Design the fixed, internally toothed ring of a small strain wave reducer, which is also its mounting flange. Distances run from the motor face, plus toward the motor. The host uses four M4 screws on a 50 mm circle, two through clear holes and two in threads, on opposite diagonals of a square of at most 48 mm. A motor adapter centres on a 37 mm pilot, 2 mm high. Inside runs a cup with 100 teeth of module 0.28, tip circle 28.34 mm, teeth from -2.9 to +1.1, sprung out 0.28 mm at two opposite places; the ratio needs 102 teeth here. From behind comes a 39 mm housing that seats at -9.5, with a 36.2 mm centring land, then an M36 x 0.5 thread, sealed by an O-ring of 0.8 mm cord. Peak torque is 8.3 N m, and the housing pulls with 1,150 N. We need 1,500 a year.

Teeth, pilot and housing land must share one axis, so I make them in one piece of ductile iron, turned and then broached. Full teeth run from -2.98 to +1.18, just past the cup's at both ends. Behind them the bore opens to 33.4 mm, wider than the 29.2 mm tooth roots, so the broach runs out freely.

The flange is 43 mm square and 6.5 mm thick, which leaves 1.6 mm of iron outside the clearance holes and gives M4 a full thread. Pilot and land are ground 0.005 mm under size.

The O-ring groove lies between land and thread, 0.6 mm deep, and squeezes the cord by a quarter. It leaves the thinnest wall, 0.8 mm. The housing's pull there is 1,150 / (π x 34.2 x 0.8) = 13 MPa, before tightening.

CAD program (build123d, mm):

```python
"""Circular spline L. The square flange, with the ring gear cut in its bore."""

from collections import namedtuple
from math import cos, radians, sin, sqrt
from types import SimpleNamespace
from build123d import *

CUP_TEETH = 100
RING_TEETH = CUP_TEETH + 2
WAVE = 1  # modules by which the cam stands out of round, on the radius
CUP_DEPTH = 1.4
RING_ROOT_RADIUS, RING_FLANK_ANGLE = 0.7, 10
TIP_RADIUS = 0.4
TIP_GAP = 0.04  # between the tip circles, so that the round cup slides into the ring
TOPPING = 0.02  # mm that the broaches take off the blanks' tips
BOLT_HOLE_ANGLE, BOLT_THREAD_ANGLE = 45, 135  # the flange's two diagonals
NECK_RADIUS = 0.5  # on the output flange, and behind the ring gear
SPIGOT_STEP = 0.2  # the spigot's land over its thread
CORD_GROOVE_W = 1.1
CORD_GROOVE_DEPTH = 0.6
FACE_GROOVE_W, FACE_GROOVE_DEPTH = 1, 0.5  # for the motor adapter's O-ring, cord 0.7
WASHER_T = 1
FIT = 0.005  # play of the two ground pilots, off the shaft; housings are graded to their spigots
END_PLAY = 0.15  # of the coupling's stack under the circlip
PIN_SUNK = 0.6  # the spring pin below the cup's floor
PIN_OVER = 0.05
LEAD_IN = 0.3  # on spigots and on the hub's nose
BREAK = 0.1  # a broken edge
SIZES = dict(
    name=("S", "M", "L"),
    stands_at=((-25.6, 37.3), (0, 0), (34.5, -47.4)),
    edge=(0.2, 0.3, 0.4),  # lead-in chamfers
    # square flange and motor pilot
    flange_side=(22, 32, 43),
    flange_corners=(29, 43.5, 58),
    flange_t=(3, 5.5, 6.5),
    bolt_circle=(25, 37.5, 50),
    bolt_hole=(2.3, 3.4, 4.5),  # two, on one diagonal
    bolt_thread=(2, 3, 4),  # two, on the other
    pilot_d=(17, 26, 37),
    pilot_h=(1.3, 1.5, 2),
    face_groove_d=(19.5, 27.4, None),
    mouth_d=(13.2, 20.7, 30),
    # housing
    housing_d=(20.5, 31, 39),
    seam=(5, 8.5, 9.5),
    housing_end=(15.2, 24, 29.5),
    spigot_thread=(18, 28, 36),
    spigot_bore=(15.4, 25.4, 33.4),
    land_length=(1.5, 2.5, 2.5),
    thread_length=(1.9, 2.9, 3.4),
    driver_circle=(18.6, 28.6, 36),
    driver_hole=((1, 1.2), (1.2, 2), (1.5, 2.5)),  # diameter, depth
    # gears
    module=(0.125, 0.2, 0.28),
    ring_depth=(1.47, 1.38, 1.49),  # modules: as deep as leaves the mesh without play
    ring_face=(2.9, 4.5, 5.5),
    ring_relief=(13.1, 20.7, 29.4),  # where the chamfer behind the teeth runs out
    cup_overhang=(0.2, 0.4, 0.5),  # the mouth before the bearing's face
    cup_lead_in=((0.06, 0.3), (0.1, 0.5), (0.14, 0.6)),  # across and along
    cup_bore=(12, 19, 27),  # a sliding fit without play on the flexible bearing, graded
    cup_rim=(0.13, 0.2, 0.28),  # under the teeth
    cup_wall=(0.1, 0.15, 0.2),  # wall and diaphragm
    cup_corner=(0.4, 0.5, 0.8),
    cup_floor=(7.7, 12.5, 16.5),
    boss_d=(7.5, 11.5, 16),
    boss_t=(2, 3, 3),
    jack_thread=(1.6, 3, 6),  # a screw in it pushes the cup off the flange
    cup_screws=(3, 4, 6),
    cup_screw=((1.6, 4), (2, 6), (2.5, 6)),
    cup_pin=((1.5, 4), (2, 6), (2, 6)),  # ISO 8750, between two screws
    cup_circle=(4.5, 7.4, 11.4),
    # output bearing and flange
    race_front=(10.4, 16.7, 22.6),
    race_bore=(15.6, 24.8, 31.4),
    ball_row=(11.6, 18.5, 24.7),
    ball=(1.5, 2.5, 3),
    cage_t=(0.6, 1, 1.3),
    seal_d=(16.5, 26, 33),
    seal_w=(1.5, 3, 2),
    journal_d=(14, 22, 28),
    neck_d=(9.5, 14, 18.5),
    recess=(1.4, 2.2, 2),  # centres the cup's boss
    output_face=(15.7, 24.5, 30),
    output_pilot=((5, 2), (9, 3.5), (12, 4.5)),  # H7
    output_holes=(3, 4, 6),
    output_thread=((2, 3), (3, 4), (3, 4)),
    output_circle=(9.8, 15.5, 20.5),
    # wave generator
    cam_d=(9, 14, 20),
    cam_front=(1, 0.6, 1.2),
    cam_proud=(0.2, 0.1, 0.1),  # before the bearing's face
    shoulder_d=(9.6, 15, 21.2),
    shoulder_t=(0.6, 1.2, 1.6),
    wave_w=(2, 3, 4),
    wave_ring=(0.33, 0.45, 0.55),
    wave_lead_in=((0.14, 0.4), (0.2, 0.55), (0.25, 0.7)),  # with the cup's lead-in, more than the wave
    wave_ball=(1, 1.8, 2.7),
    wave_balls=(21, 21, 23),
    input_bore=(4, 3, 5),  # H7, for an h6 motor shaft
    bore_chamfer=(0.3, 0.4, 0.3),
    hub_d=(8, 7, 11),
    hub_end=(None, 6.5, 8.3),
    hub_back=(4.6, 6.2, 7.7),
    set_screw=((2, 2), (2, 2), (3, 3)),
    set_screw_at=(-3, 4.5, 5.3),
    # Oldham coupling: M and L only
    slider_d=(None, 13.5, 19),
    slider_bore=(None, 9.5, 14),
    slider_t=(None, 1.4, 1.4),
    slot_w=(None, 2.5, 3),
    slot_depth=(None, 0.8, 1.1),
    notch_r=(None, 0.8, 1.1),
    washer_d=(None, 15.8, 24.2),
    # circlip for a 7 mm shaft (JIS B 2804) and an 11 mm shaft (DIN 471)
    clip_groove=(None, (6.7, 0.7), (10.5, 1.1)),
    clip_t=(None, 0.65, 1),
    clip_d=(None, 9.2, 13),
    clip_offset=(None, 0.2, 0.2),
    clip_gap=(None, 1.8, 1.7),
    lug_reach=(None, 6.2, 8.6),
    lug_width=(None, (4.6, 4.2), (11.8, 7.2)),  # across both lugs, at the root and at the tip
    lug_eye=(None, (0.9, 0.9, 4.7), (1.5, 2.5, 6.6)),  # diameter, aside, down
    clip_turned=(None, 0, -20),
    rated_torque=(0.4, 1.8, 3.5),  # N m
    peak_torque=(0.9, 3.3, 8.3),  # N m
    radial_load=(90, 200, 300),  # N
    axial_load=(270, 630, 1150),  # N
    grams=(25, 100, 150),
)


def frame(column):
    """One column of SIZES, with the sizes that follow from it."""
    f = SimpleNamespace(**{key: row[column] for key, row in SIZES.items()})
    f.floats = f.slider_d is not None
    f.wave = WAVE * f.module
    f.cam_seat = f.cam_proud + f.wave_w
    f.cam_length = f.cam_seat + f.shoulder_t
    f.wave_middle = f.cam_front - f.cam_proud - f.wave_w / 2
    f.cup_root = f.cup_bore + 2 * f.cup_rim
    f.cup_tip = f.cup_root + 2 * CUP_DEPTH * f.module
    f.ring_tip = f.cup_tip + 2 * TIP_GAP * f.module
    f.ring_root = f.ring_tip + 2 * f.ring_depth * f.module
    f.teeth_from = f.cup_floor + f.wave_middle - f.wave_w / 2  # the teeth bear only where the bearing backs them
    f.teeth_to = f.teeth_from + f.wave_w
    f.cup_length = f.teeth_to + f.cup_overhang
    f.cup_pin_angle = 180 / f.cup_screws
    f.spigot_d = f.spigot_thread + SPIGOT_STEP
    f.groove_d = f.spigot_d - 2 * CORD_GROOVE_DEPTH
    f.thread_from = f.land_length + CORD_GROOVE_W
    f.spigot_length = f.thread_from + f.thread_length
    f.housing_length = f.housing_end - f.seam
    f.ball_circle = (f.journal_d + f.race_bore) / 2
    f.boss_seat = f.output_face - f.cup_floor - f.boss_t
    f.cup_thread = f.cup_screw[1] - f.boss_t
    f.cup_pin_depth = f.cup_pin[1] + PIN_SUNK - f.boss_t
    f.cup_pin_hole = f.cup_pin[0] + PIN_OVER
    if f.floats:
        f.hub_length = f.hub_end + f.hub_back
        f.slider_at = f.cam_front - f.cam_length - f.slider_t
        f.hub_flange_t = f.hub_back + f.slider_at
        f.clip_at = f.cam_front + WASHER_T + END_PLAY
        f.lug_h = f.slot_depth - BREAK
    return f


S, M, L = FRAMES = [frame(column) for column in range(3)]
Corner = namedtuple("Corner", "d z chamfer radius", defaults=(0, 0))


def half_section(corners):
    """The sketch of a turned piece, from its corners: diameter, z, and a chamfer or a radius."""
    with BuildSketch() as section:
        with BuildLine():
            Polyline(*[(c.d / 2, c.z) for c in corners], close=True)
        make_face()
        for c in corners:
            if c.chamfer or c.radius:
                corner = section.vertices().sort_by_distance((c.d / 2, c.z, 0))[0]
                chamfer(corner, c.chamfer) if c.chamfer else fillet(corner, c.radius)
    return Plane.XZ * section.sketch


def polar(r, degrees):
    return r * cos(radians(degrees)), r * sin(radians(degrees))


def tooth_gap(f, root_d, tip_d, root_radius, flank_angle):
    """Edges of one gap, about +X: a root arc, two straight flanks and two tip arcs, all tangent."""
    side, root_r, tip_r = 1 if tip_d > root_d else -1, root_radius * f.module, TIP_RADIUS * f.module
    x, y = polar(1, flank_angle)
    along, across = Vector(side * x, y), Vector(-side * y, x)
    foot = Vector(root_d / 2 + side * root_r, 0) + across * root_r
    beside = foot + across * tip_r
    flank = side * sqrt((tip_d / 2 - side * tip_r) ** 2 - beside.dot(across) ** 2) - beside.dot(along)
    shoulder, crest = foot + along * flank, (beside + along * flank).normalized() * (tip_d / 2)
    with BuildLine(mode=Mode.PRIVATE) as gap:
        Line(foot, shoulder)
        TangentArc(shoulder, crest, tangent=along)
        mirror(about=Plane.XZ)
        ThreePointArc((foot.X, -foot.Y), (root_d / 2, 0), foot)
    return gap.edges(), crest


def toothed_outline(count, gap, crest, start=0):
    """The face inside count gaps, with the land of a tooth between each two."""
    pitch = 360 / count
    land = Edge.make_line(crest, Vector(crest.X, -crest.Y).rotate(Axis.Z, pitch))
    return Face(Wire([edge.rotate(Axis.Z, start + k * pitch) for k in range(count) for edge in (*gap, land)]))


def ring_outline(f):
    """A gap lies on +X, where the wave has its crest."""
    return toothed_outline(RING_TEETH, *tooth_gap(f, f.ring_root, f.ring_tip, RING_ROOT_RADIUS, RING_FLANK_ANGLE))


def circular_spline_section(f):
    """z = 0 on the motor face."""
    bore, step = f.ring_tip - 2 * TOPPING, f.pilot_h - f.ring_face
    groove_front, groove_back, end = (-f.seam - z for z in (f.land_length, f.thread_from, f.spigot_length))
    return [
        Corner(bore, f.pilot_h, (f.mouth_d - bore) / 2),
        Corner(f.pilot_d - FIT, f.pilot_h, max(f.edge, LEAD_IN)),
        Corner(f.pilot_d - FIT, 0),
        Corner(f.flange_corners, 0, f.edge / 2),
        Corner(f.flange_corners, -f.flange_t, BREAK),
        Corner(f.housing_d, -f.flange_t),
        Corner(f.housing_d, -f.seam, BREAK),
        # the spigot: a land that centres the housing, the O-ring's groove, and the thread that runs out in it
        Corner(f.spigot_d - FIT, -f.seam),
        Corner(f.spigot_d - FIT, groove_front),
        Corner(f.groove_d, groove_front),
        Corner(f.groove_d, groove_back),
        Corner(f.spigot_thread, groove_back),
        Corner(f.spigot_thread, end, LEAD_IN),
        Corner(f.spigot_bore, end, BREAK),
        Corner(f.spigot_bore, step, radius=NECK_RADIUS),
        Corner(f.ring_relief, step),
        Corner(bore, step + (f.ring_relief - bore) / 2),
    ]


f = L

with BuildPart() as spline:
    revolve(half_section(circular_spline_section(f)), Axis.Z)
    Box(f.flange_side, f.flange_side, 4 * f.seam, mode=Mode.INTERSECT)
    if f.face_groove_d:
        with BuildSketch():
            Circle((f.face_groove_d + FACE_GROOVE_W) / 2)
            Circle((f.face_groove_d - FACE_GROOVE_W) / 2, mode=Mode.SUBTRACT)
        extrude(amount=-FACE_GROOVE_DEPTH, mode=Mode.SUBTRACT)
    with PolarLocations(f.bolt_circle / 2, 2, BOLT_HOLE_ANGLE):
        Hole(f.bolt_hole / 2)
    with PolarLocations(f.bolt_circle / 2, 2, BOLT_THREAD_ANGLE):
        Hole(f.bolt_thread / 2)
    # the ring's teeth
    with BuildSketch(Plane.XY.offset(f.pilot_h)):
        add(ring_outline(f))
    extrude(amount=-f.ring_face, mode=Mode.SUBTRACT)

result = spline.part
```
